An encoder with a hollow shaft rides on the tail of a motor shaft. Its body must not turn, yet nothing may force it sideways or along the shaft, because only its own small bearings would resist.

Design the link that holds it. One end goes on a fixed spacer with an M3 thread, 37.5 straight above the shaft centre. The other goes on a 7 mm round boss on the encoder, also M3, 21.2 to the side of the centre and 5.7 above it. The two seats face each other in one plane square to the shaft.

As the motor warms, the shaft end moves up to 0.2 along its axis. The spacer stands on a brake that is reset for wear, which moves it forward by up to 2 over the years. The drag to be held is only that of the encoder's bearings. It works under a closed cover, from -30 °C up.

What is wanted is stiffness in one plane and softness across it, which a flat leaf gives without any joint to wear or rattle. I make it 7 wide and 0.3 thick, from 301 spring strip. In its plane it is (7 / 0.3)² = 540 times stiffer than across it.

The holes are 38.3 apart. Between the screw heads about 32.7 bends, with both ends held flat, so 12EI/L³ comes to 1 N/mm. The shaft's 0.2 therefore loads the encoder's bearings with 0.2 N, and the spacer's 2 with about 2 N.

Sideways the leaf is not soft: in its plane it has 540 times as much, about 540 N/mm. A shaft end with a run-out of 0.02 is 0.01 off centre, and pushes on the encoder's bearings with about 5 N as it turns. So the encoder's seat on the shaft must run true within 0.02, and the screw at the spacer is tightened last, with the leaf lying free of strain.

Resetting the brake strains it again. The full 2 bends the leaf into an S and draws its ends together by 0.6 × 2² / 32.7 = 0.07, which would push the encoder sideways harder than the run-out does. So after each reset the screw at the spacer is slackened and tightened again; the freedom in its hole takes up the 0.07.

The ends are round and match the 7 mm boss. Holes of 3.4 take the M3 screws with a little freedom for setting. The leaf is flat and needs no forming, so laser cutting finishes it, and no stamping tool has to be paid for.

The model, in FreeCAD:

```python
"""Torque arm. A flat leaf across the shaft: stiff against turning, and about 1 N/mm along it, so that only its hub places the encoder."""

import math

import FreeCAD as App
import Part
from FreeCAD import Vector

CLEAR = {3: 3.4, 4: 4.5, 5: 5.5, 6: 6.6, 8: 9}
ARM_T = 0.3
ARM_W = 7
ARM_ENDS = (37.5, 90, 22, 15)


def polar(radius, angle):
    return radius * math.cos(math.radians(angle)), radius * math.sin(math.radians(angle))


def arm_ends():
    """The torque arm's screws: on the fixed spacer, and on the encoder."""
    return Vector(*polar(*ARM_ENDS[:2]), 0), Vector(*polar(*ARM_ENDS[2:]), 0)


fixed, free = arm_ends()
along = (free - fixed).normalize() * (ARM_W / 2)
side = Vector(-along.y, along.x, 0)

outline = Part.Wire([
    Part.LineSegment(fixed + side, free + side).toShape(),
    Part.Arc(free + side, free + along, free - side).toShape(),
    Part.LineSegment(free - side, fixed - side).toShape(),
    Part.Arc(fixed - side, fixed - along, fixed + side).toShape(),
])
arm = Part.Face(outline).extrude(Vector(0, 0, -ARM_T))
for end in (fixed, free):
    arm = arm.cut(Part.makeCylinder(CLEAR[3] / 2, 3 * ARM_T, end - Vector(0, 0, 2 * ARM_T)))

result = arm
Part.show(result)
```
